This part carries a robot arm on a pedestal. Heights are from the pedestal top, angles about the upright axis.

- Pedestal: four M8 screws on a 132 mm circle at 45°, 135°, 225° and 315°, driven from above; two 8 mm dowels on it at 0° and 180°.
- First joint: its 109 mm shoulder rests at height 97. A 104.9 mm spigot reaches 11 mm lower, tapped for twelve radial M4 countersunk screws at height 91.5, every 22.5° except the quarter points. A 3 mm pin at 0°, height 94.5, stands out 2.5 mm.
- An 11 mm wide rubber band grips 112 mm round that seam.
- Supply socket at 90°, height 13: M12×1.5, 25 mm deep, leads inward.
- Bottom cover, 119 mm across, 4 mm with gasket and heads: four M3 on 106 mm, from 20°.
- Inside, height 12: M4 earth screw with a serrated washer under its cable lug (radius 53, 270°); two M3 (radius 51.5, 35° and 145°).
- Load: 240 Nm, tilting or twisting.
- 4,000 a year.

Everything but the screws and the socket is round about one axis, so I turn the foot from heavy 6061-T6 tube and mill and drill the rest from below, from above and round the side. It is tumbled and anodised. That coat insulates, so the earth screw's serrated washer has to bite through it to bare metal.

The outside falls from a 115 mm neck to a 149 mm skirt, which takes in the 132 mm circle. Four flared pockets, with floors 26 mm up, let the M8 heads in. They start at radius 58, just outside the neck, so a key comes straight down and 10 mm of metal stays toward the 96 mm bore.

The top is bored to 105 mm for the spigot and turned to 112 mm for the band. This 3.5 mm wall is the weakest ring: 240 Nm gives about 11 MPa, with the full width of all countersinks taken off. A notch takes the pin.

The socket's hole breaks into the bore, where its leads come out. The cover lies in a 4.5 mm recess, so its heads stay clear of the pedestal.

The part in build123d (millimetres):

```python
"""Foot."""

import math
from collections import namedtuple
from types import SimpleNamespace as Sizes
from build123d import *

SHOULDER_HEIGHT = 162.5
PITCH = {2.5: 0.45, 3: 0.5, 4: 0.7, 6: 1, 8: 1, 12: 1.5}  # M8 and M12 are the sockets' fine threads
CLEARANCE = {2.5: 2.9, 3: 3.4, 4: 4.5, 6: 6.6}
SUNK_HEAD = {3: 5.5, 4: 8.4}  # ISO 14581
DRILL_POINT = 118
LEAD_IN = 0.5
SLIP = 0.04
SEAM_GAP = 1
HEAD_SUNK = 0.25
NOTCH_WIDTH = 3.1
NOTCH_DEPTH = 4.6
TWELVE = [22.5 * k for k in range(16) if k % 4]
EIGHT = [22.5 + 45 * k for k in range(8)]
LARGE_SEAM = Sizes(outside=115, band=118, seat=112, bore=105, depth=11, wall=6.5, screw=4, length=10, angles=TWELVE)
SMALL_SEAM = Sizes(outside=75, band=76.6, seat=72, bore=66, depth=7, wall=5, screw=3, length=8, angles=EIGHT)
BEARINGS = {"6801": Sizes(bore=12, inner_ring=14.9, d=21, width=5), "6803": Sizes(bore=17, inner_ring=19.9, d=26, width=5), "6805": Sizes(bore=25, inner_ring=28.8, d=37, width=7)}
LARGE = Sizes(
    name="Large", seam=LARGE_SEAM, barrel=116, blend=6, end=-64.5, rim=36, inside=108.4, web=6.3, floor=5, can=96,
    gear_d=110, gear_face=-66, gear_length=34, brim=3.3, outer_ring=22.5, spline_d=85, spline_width=10, pitch_d=62.6,  # size 25
    gear_screw=4, gear_screw_length=30, gear_circle=102, gear_angles=[30 * k for k in range(12)],
    flange_screw_length=12, flange_circle=77, flange_angles=[11.25 + 22.5 * k for k in range(16)], flange_floor=6,
    brim_ring=(88, 1.5), spline_ring=(66, 1.5), seal_d=32, end_seal_d=28, seal_width=4,
    shaft=25, shaft_bore=19, shaft_shoulder=28, cam_seat=23, shaft_tip=22, bearing="6805", hub=44,
    cam_press=0.05,  # the shaft's interference in the wave generator's H7 bore, which carries the torque of motor and brake
    tube=17, tube_bore=15, tube_bearing="6803",
    stator_d=90, stator_bore=62, stack=18, end_turns=(3, 5), winding_d=84, winding_bore=64, rotor_bore=30,
    rotor_overhang=(1, 0),  # beyond the stack, toward the gear and toward the rear plate's hub
    disc=(39.6, 25.5, 0.5), discs=2, disc_free=1.25, disc_fitted=0.7, disc_newtons=100,
    retainer=Sizes(side=20.5, corner=13.5, circle=47),
    washer_d=40, circlip=1.2, circlip_groove=23.9, pin_r=31, brake_angle=90, lead_angle=200, lead_slot=11,
    reader="iC-MU150", pole=1.5, encoder_ring=(19, 35), plate_d=105, notch_d=18,
    heat_wall=(4.5, 40), heat_r=42.5, heat_angle=270,  # under the row of six transistors
    post_r=49, posts={45: 25, 135: 15, 225: 15, 315: 25},  # cap screws: angle and length of the standoff under each
    # Sockets on the board: 48 V at the tube and at the port, bus and stop line likewise, motor, brake, fused 48 V for the wrist
    sockets={"J1": (38.5, 15, 0), "J2": (37.5, -14, 0), "J3": (25, 13, 0), "J4": (31, 0, 90), "J5": (-3.3, -23, 0), "J6": (-12, 35, 90), "J7": (23, 21, 0)},
    # Cap sections above the rim: far x and z, near x and z, half width
    cap=[(-56.4, 28, 57.6, 66.3, 56.8), (-54.9, 42, 56.9, 67.8, 55.8), (-52.5, 50, 55.1, 68.6, 53.7), (-48.4, 55.3, 52, 69.2, 50), (-42.3, 57.5, 47, 69.7, 44.5)],
)
SMALL = Sizes(
    name="Small", seam=SMALL_SEAM, barrel=76, blend=5, end=-48, rim=26, inside=69.4, web=5, floor=3.5, can=56,
    gear_d=70, gear_face=-50, gear_length=23.5, brim=2.4, outer_ring=15, spline_d=50, spline_width=6, pitch_d=35.6,  # size 14
    gear_screw=3, gear_screw_length=20, gear_circle=64, gear_angles=[45 * k for k in range(8)],
    flange_screw_length=8, flange_circle=44, flange_angles=[45 * k for k in range(8)], flange_floor=3,
    brim_ring=(53, 1.5), spline_ring=(37, 1), seal_d=22, end_seal_d=21, seal_width=3,
    shaft=17, shaft_bore=13, shaft_shoulder=19, cam_seat=15.5, shaft_tip=15, bearing="6803", hub=31,
    cam_press=0.04,
    tube=12, tube_bore=10, tube_bearing="6801",
    stator_d=50, stator_bore=30, stack=10, end_turns=(4, 4), winding_d=46, winding_bore=33, rotor_bore=20,
    rotor_overhang=(0.5, 0.5),
    disc=(27.7, 17.3, 0.35), discs=1, disc_free=0.9, disc_fitted=0.5, disc_newtons=50,
    retainer=Sizes(side=15, corner=8.5, circle=35),
    washer_d=28, circlip=1, circlip_groove=16.2, pin_r=25, brake_angle=120, lead_angle=215, lead_slot=8,
    reader="iC-MU", pole=1.28, encoder_ring=(15, 30), plate_d=67.4, notch_d=14,
    heat_wall=(3.5, 25), heat_r=27, heat_angle=256,
    post_r=30, posts={60: 15, 180: 10, 300: 15},
    sockets={"J1": (24.8, 11.5, 90), "J2": (23, -8.5, 0), "J3": (19, 10.5, 90), "J4": (19.5, 0.5, 90), "J5": (-18, -11.5, 125), "J6": (-21.5, 15, 55)},
    cap=[(-37.5, 24, 37.6, 48.3, 37.5), (-36.7, 37, 37.1, 51, 36.9), (-34.9, 43.5, 35.6, 52.8, 35.4), (-32.2, 47.5, 33.2, 54.3, 33), (-29, 49.2, 30.2, 55.2, 29.4)],
)
PLATE, PLATE_SPIGOT, PLATE_LIP, BEARING_SPRING = 3, 2, 1.5, 1
RETAINER = 1.2
RETAINER_NIP = 0.15
RING_LAP = 1.5
BOARD_STANDOFF = 25
BOARD = 1.6
STAR_FOOT = 3.5
STAR = 2
FRICTION_WASHER = 0.8
SHAFT_FLAT = 0.7
HUB_FOOT = 10.6
HUB_BOSS = 5.7
HUB_SETTING = 0.5
OUTPUT_HUB = 4.2
RING = 1.5
RING_RIM = 1
READER = (5, 5, 0.9)
READ_GAP = 0.4
for size in (LARGE, SMALL):
    size.bearing_d, size.bearing_width, size.inner_ring = BEARINGS[size.bearing].d, BEARINGS[size.bearing].width, BEARINGS[size.bearing].inner_ring
    size.gear_seat = size.gear_face + size.gear_length
    size.can_floor = size.gear_seat + size.floor
    size.front_bearing = size.can_floor - size.bearing_width
    size.spring_seat = size.front_bearing - BEARING_SPRING
    size.seal_seat = size.spring_seat - LEAD_IN - size.seal_width
    size.hub_end = size.seal_seat - PLATE_LIP
    size.stator_seat = size.can_floor + 1 + size.end_turns[0]
    size.stack_top = size.stator_seat + size.stack
    size.rotor_foot, size.rotor_top = size.stator_seat - size.rotor_overhang[0], size.stack_top + size.rotor_overhang[1]
    size.can_top = size.stack_top + size.end_turns[1] + 0.5 + PLATE_SPIGOT
    size.deck = size.can_top + PLATE
    size.rear_bearing = size.deck - RETAINER - size.bearing_width
    size.plate_foot, size.recess_floor, size.bearing_opening = size.rear_bearing - PLATE_LIP, size.deck - RETAINER - RETAINER_NIP, size.bearing_d - 2 * RING_LAP
    size.retainer.angles = [size.brake_angle + a for a in (60, 180, 300)]
    size.star_z = size.deck + STAR_FOOT
    size.disc_levels = [size.star_z + STAR + FRICTION_WASHER + k * size.disc[2] for k in range(size.discs)]
    size.circlip_z = size.disc_levels[-1] + size.disc_fitted
    size.bearing_seat = size.bearing_d + SLIP / 2
    size.board_z = size.deck + BOARD_STANDOFF
    size.board_top = size.board_z + BOARD
    size.cam_shoulder = size.gear_face + size.spline_width + 5
    size.shaft_end = size.shaft - 1
    size.collar_z = size.end - SEAM_GAP
    size.flange_end = size.collar_z - size.seam.depth
    size.shaft_top = size.deck + HUB_FOOT + HUB_BOSS
    size.flat_r, size.flat_foot = size.shaft / 2 - SHAFT_FLAT, size.star_z - FRICTION_WASHER - 0.5
    size.motor_ring_z, size.output_ring_z = size.board_z - READER[2] - READ_GAP - RING, size.board_top + READER[2] + READ_GAP + RING  # their backs
    size.hub_r, size.tube_bearing_z = size.encoder_ring[1] / 2 + RING_RIM, size.shaft_top + HUB_SETTING
    size.tube_foot, size.tube_top = size.flange_end - 1.5, size.output_ring_z + OUTPUT_HUB - HUB_SETTING
FOOT_D, FOOT_SKIRT, FOOT_NECK, FOOT_BLENDS = 149, 17, 80, (60, 25)
FOOT_TOP = SHOULDER_HEIGHT + LARGE.collar_z
BOLT_CIRCLE, BOLT_HOLE, BOLT_ANGLES, POCKET_FLOOR, POCKET_R, POCKET_FLARE = 132, 8.5, [45, 135, 225, 315], 26, 11, 62
POCKET_APEX = 58
FOOT_BORE = 96
FOOT_DOWEL = 8
COVER_D = 120
COVER_RECESS = 4.5
COVER_CIRCLE = 106
SOCKET_ANGLE = 90
SOCKET_HEIGHT = 13
SOCKET_SEAT = 21
SOCKET_SUNK = 2
SOCKET_THREAD = 10
SOCKET_STEM = 25
EARTH_ANGLE = 270
EARTH_R = 53
EARTH_POCKET = 17
EARTH_SEAT = 12
COVER_ANGLES = [20, 110, 200, 290]
TIE_BAR = Sizes(thick=2, width=8, r=51.5, angles=[35, 145], neck=(6, 8), head=(10, 3))  # the socket's leads are tied to the neck of its tongue
POCKET_INSET = 4  # from the earth screw or a screw of the tie bar to the middle of its pocket
UP = Vector(0, 0, 1)
FOOT_MOUTH = Plane.XY.offset(FOOT_TOP)
Drilling = namedtuple("Drilling", "at along d depth tap thread sink ream", defaults=(0, 0, 0, 0))  # depth: of the full diameter


def polar(r, angle, z=0):
    return Vector(r * math.cos(math.radians(angle)), r * math.sin(math.radians(angle)), z)


def point_length(d):
    return d / 2 / math.tan(math.radians(DRILL_POINT / 2))


def tapped(at, along, size, thread):
    return Drilling(Vector(at), Vector(along), round(size - PITCH[size], 2), thread + 2 * PITCH[size], size, thread)


def reamed(at, along, d, depth):
    return Drilling(Vector(at), Vector(along), round(d - 0.2, 1), depth + 0.5, ream=d)


def corners(section):
    """Expands the corners (r, z, c) of a section: c above 0 is a chamfer, below 0 a radius. Gives (point, arc centre or None)."""
    points, out = [Vector(*p[:2]) for p in section], []
    for k, corner in enumerate(section):
        here, c = points[k], corner[2] if len(corner) > 2 else 0
        back, on = (points[k - 1] - here).normalized(), (points[(k + 1) % len(points)] - here).normalized()
        half = math.radians(back.get_angle(on)) / 2
        leg = c if c >= 0 else -c / math.tan(half)
        centre = here + (back + on).normalized() * (-c / math.sin(half)) if c < 0 else None
        out += [(here + back * leg, None), (here + on * leg, centre)] if c else [(here, None)]
    return out


def outline(section, plane=Plane.XY):
    path = corners(section)
    with BuildSketch(plane) as sketch:
        with BuildLine():
            for (a, _), (b, centre) in zip(path[-1:] + path, path):
                if centre is None:
                    Line(a, b)
                else:
                    ThreePointArc(a, centre + ((a + b) / 2 - centre).normalized() * (a - centre).length, b)
        make_face()
    return sketch.sketch


def turn(section, mode=Mode.ADD, about=Plane.XY):
    """Revolves a section (r, z) about a plane's normal."""
    side = Plane(about.origin, x_dir=-about.x_dir, z_dir=about.y_dir)
    revolve(outline(section, side), Axis(about.origin, about.z_dir), mode=mode)


def ring_section(bore, d, z0, z1, edge=0):
    return [(bore / 2, z0, edge), (d / 2, z0, edge), (d / 2, z1, edge), (bore / 2, z1, edge)]


def bore(d, mouth, floor, lead_in=LEAD_IN, about=Plane.XY):
    """A flat-bottomed bore with a chamfered mouth."""
    inward = math.copysign(lead_in, floor - mouth)
    chamfered = [(d / 2, mouth + inward), (d / 2 + lead_in, mouth)] if lead_in else [(d / 2, mouth)]
    turn([(0, floor), (d / 2, floor), *chamfered, (0, mouth)], Mode.SUBTRACT, about)


def drill(holes):
    tools = []
    for h in holes:
        r = (h.tap or h.ream or h.d) / 2
        full = h.thread or (h.depth - 0.5 if h.ream else h.depth)
        mouth = [(h.sink / 2 + 1, -1.3), (h.sink / 2 + 1, -1), (r, h.sink / 2 - r)] if h.sink else [(r, -0.01)]
        core = [(h.d / 2, full), (h.d / 2, h.depth)] if full < h.depth else []
        plane = Plane(h.at, z_dir=h.along)
        points = [(0, mouth[0][1]), *mouth, (r, full), *core, (0, h.depth + point_length(h.d))]
        section = Face(Wire.make_polygon([plane.from_local_coords((x, 0, z)) for x, z in points]))
        tools.append(Solid.revolve(section, 360, Axis(h.at, h.along)))
    add(tools, mode=Mode.SUBTRACT)


def radial(mouth, r, angle, z):
    """A place round a seam, and the way from there to its axis."""
    at = mouth.from_local_coords(polar(r, angle, z))
    return at, (mouth.from_local_coords((0, 0, z)) - at).normalized()


def socket_holes(mouth, seam):
    sink = SUNK_HEAD[seam.screw] + 2 * HEAD_SUNK
    return [Drilling(*radial(mouth, seam.seat / 2, a, -seam.depth / 2), CLEARANCE[seam.screw], (seam.seat - seam.bore) / 2 + 0.5, sink=sink) for a in seam.angles]


def socket(mouth, seam, bored=True):
    """Band seat, bore, clocking notch and countersunk holes of a seam."""
    if bored:
        turn(ring_section(seam.seat, seam.outside + 6, -seam.depth, 2), Mode.SUBTRACT, mouth)
        bore(seam.outside, 2, 0, 0, mouth)
        bore(seam.bore, 0, -seam.depth - 1, about=mouth)
    with BuildSketch(Plane(mouth.origin, x_dir=mouth.z_dir, z_dir=mouth.x_dir).offset(seam.bore / 2 - 1)) as notch:
        Rectangle(2 * NOTCH_DEPTH, NOTCH_WIDTH)
    extrude(notch.sketch, (seam.seat - seam.bore) / 2 + 2, mode=Mode.SUBTRACT)
    drill(socket_holes(mouth, seam))


def foot_section():
    seam, neck, shoulder = LARGE_SEAM, LARGE_SEAM.outside / 2, FOOT_TOP - LARGE_SEAM.depth
    return [(COVER_D / 2, 0, LEAD_IN), (FOOT_D / 2, 0, LEAD_IN), (FOOT_D / 2, FOOT_SKIRT, -FOOT_BLENDS[0]), (neck, FOOT_NECK, -FOOT_BLENDS[1]), (neck, shoulder),
            (seam.seat / 2, shoulder), (seam.seat / 2, FOOT_TOP), (seam.bore / 2, FOOT_TOP, LEAD_IN), (seam.bore / 2, shoulder - 1), (FOOT_BORE / 2, shoulder - 1, LEAD_IN),
            (FOOT_BORE / 2, COVER_RECESS, LEAD_IN), (COVER_D / 2, COVER_RECESS)]


def foot_holes():
    return [*(Drilling(polar(BOLT_CIRCLE / 2, a), UP, BOLT_HOLE, POCKET_FLOOR + 0.5) for a in BOLT_ANGLES),
            *(reamed(polar(BOLT_CIRCLE / 2, a), UP, FOOT_DOWEL, 8.5) for a in (0, 180)),
            *(tapped(polar(COVER_CIRCLE / 2, a, COVER_RECESS), UP, 3, 7.5) for a in COVER_ANGLES),
            *(tapped(polar(TIE_BAR.r, a, EARTH_SEAT), UP, 3, 7.5) for a in TIE_BAR.angles),
            tapped(polar(EARTH_R, EARTH_ANGLE, EARTH_SEAT), UP, 4, 9)]


def inner_pockets():
    return [polar(EARTH_R - POCKET_INSET, EARTH_ANGLE), *(polar(TIE_BAR.r - POCKET_INSET, a) for a in TIE_BAR.angles)]


BASE_SOCKET = Plane(polar(FOOT_D / 2 - SOCKET_SUNK, SOCKET_ANGLE, SOCKET_HEIGHT), x_dir=UP, z_dir=polar(1, SOCKET_ANGLE))


def base_socket_hole():
    return tapped(BASE_SOCKET.origin, -BASE_SOCKET.z_dir, 12, SOCKET_THREAD + 3)._replace(depth=SOCKET_STEM + 1)


def pocket_outline():
    """A flared bolt pocket on +x."""
    flare = math.radians(POCKET_FLARE)
    apex = POCKET_APEX + POCKET_R - POCKET_R / math.sin(flare)
    return [(apex, 0, -POCKET_R), (apex + 20, -20 * math.tan(flare)), (apex + 20, 20 * math.tan(flare))]


with BuildPart() as foot:
    turn(foot_section())
    for angle in BOLT_ANGLES:
        extrude(outline(pocket_outline(), Plane((0, 0, POCKET_FLOOR), x_dir=polar(1, angle))), FOOT_TOP, dir=UP, mode=Mode.SUBTRACT)
    with BuildSketch():
        with Locations(inner_pockets()):
            Circle(EARTH_POCKET / 2)
    extrude(amount=EARTH_SEAT, mode=Mode.SUBTRACT)
    bore(SOCKET_SEAT, SOCKET_SUNK + 1, 0, 0, BASE_SOCKET)
    drill([*foot_holes(), base_socket_hole()])
    socket(FOOT_MOUTH, LARGE_SEAM, bored=False)

result = foot.part
```
